On the front axle of a pool cleaner, something must keep each free-running plastic wheel at its distance from the body. From the body's bearing ear, 15 mm across, it is 25 mm along the 8 mm stainless axle to the hub's end face, which is 18 mm across, and 0.3 mm of that should stay as end play. The ear's end has a notch 2.8 mm wide and 2.3 mm deep right across it; crossing a slope, the wheel pushes inward with up to 10 N while it turns in sandy, chlorinated water. The need is 40,000 a year.

The length follows from the gap: 25 less 0.3 mm of play gives 24.7 mm. The hub rubs on the outer end, wet and without grease, so I choose acetal, injection moulded.

If the sleeve turned with the wheel, it would grind sand into the ear, which belongs to a much larger part. Two dogs, 2.6 mm wide and 2 mm long, therefore stand in the ear's notch and hold it still. The wheel then rubs on the sleeve's outer end and not on the ear.

A flange of 17 mm covers the ear's end. The tube beyond it tapers from 13 to 12.5 mm and carries six ribs. The bore is narrowest, 8.24 mm, at 7 mm from the ear and opens toward both ends, so the two core pins of the mould draw freely and the sleeve slides easily onto the axle.

CAD program (FreeCAD, mm):

```python
"""Spacer. It slides on the front axle, between the body's ear and the hub; its two dogs stand in the notch across the ear's end."""

from math import radians, tan

import FreeCAD as App
import Part
from FreeCAD import Vector

DRAFT = 0.7
SIDES = (1, -1)
AXLE_D = 8
TYRE_FACE_Y = 201
HUB_DEPTH = 41
EAR_Y = 135
END_PLAY = 0.3
DOG = 2.6
SLEEVE_END_Y = TYRE_FACE_Y - HUB_DEPTH - END_PLAY


def block(at, size, z0, z1, draft=DRAFT):
    """A drafted block along Z: size at z1, wider at z0."""
    grow = abs(z1 - z0) * tan(radians(draft))
    wires = []
    for z, g in ((z0, grow), (z1, 0)):
        x, y = size[0] / 2 + g, size[1] / 2 + g
        corners = [(-x, -y), (x, -y), (x, y), (-x, y), (-x, -y)]
        wires.append(Part.makePolygon([Vector(at[0] + u, at[1] + v, z) for u, v in corners]))
    return Part.makeLoft(wires, True, True)


def turned(profile):
    """A body of revolution from (radius, place along the axis) corners."""
    points = [Vector(r, 0, h) for r, h in profile]
    face = Part.Face(Part.makePolygon(points + points[:1]))
    return face.revolve(Vector(0, 0, 0), Vector(0, 0, 1), 360)


def sleeve_ribs(z0, z1):
    rib = block((6.8, 0), (2.8, 1.8), z0, z1)
    return [rib.rotated(Vector(0, 0, 0), Vector(0, 0, 1), 60 * k) for k in range(6)]


bore, length = AXLE_D / 2, SLEEVE_END_Y - EAR_Y
spacer = turned([(bore + 0.3, 0), (8.5, 0), (8.5, 2), (6.5, 2), (6.25, length), (bore + 0.4, length), (bore + 0.12, 7)])
dogs = [block((0, s * 6.2), (DOG, 2.4), 0, -2, draft=1) for s in SIDES]

result = spacer.multiFuse(sleeve_ribs(2, length) + dogs).removeSplitter()
Part.show(result)
```
